A pump motor's 400 V terminals sit in an open-topped box that this part must close against splashing water, and a fitter must be able to open it with a screwdriver. The box's rim is the datum: 112 × 104 mm outside, 3 wide, with a 2 mm foam gasket on it and two tapped M4 bosses, 92 apart across the middle, that stand 1.35 above it. The terminal studs reach 8.5 above the rim, with wires looping beside them, and the top must show a 44 × 66 × 0.5 rating plate held by two 2 mm pins, 5 long and 59 apart. It is wanted 20,000 times a year.

A cover over live terminals should not feed a fire, so it is moulded in flame-retardant PC-ABS, with 2.5 mm walls, 1.8 under the rating plate, and 1.5° of draft.

Its edge matches the box's rim. The two screw bosses land on the box's metal bosses, so tightening cannot crush the gasket: it always closes from 2 to 1.35 mm, about a third. The screw seats lie 15 mm up, in recesses in the lower shoulders, so the heads stay below the lid's top. The screw holes come out inside the gasket, so each head needs a nylon washer under it, 9 mm across and 0.8 thick, to keep water out.

The lid is 20.5 high, which leaves about 11 mm between the studs and its ceiling. The rating plate lies in a field 0.7 deep, so its two long edges are protected. Blind bosses under the field take the pins, so the pins' holes do not pass through to the terminals.

The front slopes down, and two pairs of low ribs run along the shoulders.

CAD program (CadQuery, mm):

```python
"""Lid. z = 0 is its lower edge, which closes 1.35 above the box's rim; x = 0 is the box's middle, and the front is toward -x.

BOX_X, TAG_X and LID_RIB_X are distances behind the pump's inlet face; only their differences count here.
"""

import cadquery as cq

SQUARE = 104
BOX_X = 190
BOX_L = 112
BOX_CORNER = 4
LID_SCREW_Y = 46
LID_WALL, LID_LIP, LID_SHOULDER, LID_H, LID_BOSS, LID_HOLE = 2.5, 5.5, 17, 20.5, 15, 4.5
LID_RIBS, LID_RIB_X, LID_RIB_L, LID_RIB_W = (41, 44), 202, 74, 1.5
TAG_X = 194
TAG_L = 44
TAG_PINS = 59
TAG_SEAT = LID_H - 0.7


def lid_tier(length, width, height, nose, crest, inset):
    """One step of the lid: flat behind x = crest, curving down to the height nose in front."""
    profile = (
        cq.Workplane("XZ")
        .moveTo(-length / 2, nose)
        .lineTo(-length / 2, -5)
        .lineTo(length, -5)
        .lineTo(length, height)
        .lineTo(crest, height)
        .tangentArcPoint((-length / 2, nose), relative=False)
        .close()
    )
    if inset:
        profile = profile.offset2D(-inset, "intersection")
    return (
        cq.Workplane("XY")
        .rect(length - 2 * inset, width - 2 * inset)
        .extrude(height + 1, taper=1.5)
        .intersect(profile.extrude(width, both=True))
        .edges("not <Z")
        .fillet(3 - inset)
    )


def lid_form(inset):
    outline = (
        cq.Sketch()
        .rect(BOX_L - 2 * inset, SQUARE - 2 * inset)
        .vertices()
        .fillet(BOX_CORNER - inset)
    )
    return (
        cq.Workplane("XY")
        .placeSketch(outline)
        .extrude(LID_LIP - inset, taper=1.5)
        .faces(">Z")
        .edges()
        .fillet(1)
        .union(lid_tier(BOX_L - 5, SQUARE - 5, LID_SHOULDER, 8, -27, inset))
        .union(lid_tier(BOX_L - 9, 78, LID_H, 7, -19, inset))
    )


lid = lid_form(0).cut(lid_form(LID_WALL))

# low ribs along both shoulders
ribs = (
    cq.Workplane("XY", origin=(0, 0, LID_SHOULDER))
    .pushPoints([(LID_RIB_X - BOX_X, s * y) for y in LID_RIBS for s in (-1, 1)])
    .slot2D(LID_RIB_L, LID_RIB_W)
    .extrude(0.7, taper=15)
)
lid = lid.union(ribs)

# a sunk field for the rating plate
tag = cq.Workplane("XY", origin=(TAG_X - BOX_X, 0, TAG_SEAT))
lid = lid.cut(tag.box(TAG_L + 2, SQUARE, 1, centered=(True, True, False)))

# screw bosses
bosses = (
    cq.Sketch()
    .push([(0, -(SQUARE - 4.8) / 2), (0, (SQUARE - 4.8) / 2)])
    .rect(12, 4.8)
    .reset()
    .vertices()
    .fillet(1)
)
lid = lid.union(cq.Workplane("XY").placeSketch(bosses).extrude(LID_BOSS, taper=1.5))

# their inner sides draw off the core
inner_sides = (
    cq.Sketch()
    .push([(0, -(LID_SCREW_Y - 1.7)), (0, LID_SCREW_Y - 1.7)])
    .rect(10, 6.4)
    .reset()
    .vertices()
    .fillet(3)
)
lid = lid.union(cq.Workplane("XY").placeSketch(inner_sides).extrude(LID_BOSS, taper=-4))

head_slots = (
    cq.Workplane("XY", origin=(0, 0, LID_BOSS))
    .rarray(1, 2 * LID_SCREW_Y + 10, 1, 2)
    .slot2D(10 + 9.5, 9.5, 90)
    .extrude(8, taper=-2)
)
lid = lid.cut(head_slots)

screw_hole = cq.Solid.makeCone(LID_HOLE / 2 + 0.3, LID_HOLE / 2, LID_BOSS)
lid = lid.cut(
    cq.Workplane("XY")
    .rarray(1, 2 * LID_SCREW_Y, 1, 2)
    .eachpoint(lambda loc: screw_hole.moved(loc), True)
)

pin_boss = cq.Solid.makeCone(2.4, 2.6, 6, pnt=cq.Vector(0, 0, -7))
pins = cq.Workplane("XY", origin=(TAG_X - BOX_X, 0, TAG_SEAT)).rarray(1, TAG_PINS, 1, 2)
lid = lid.union(pins.eachpoint(lambda loc: pin_boss.moved(loc), True))
lid = lid.cut(pins.circle(1).extrude(-5.5))

result = lid
```
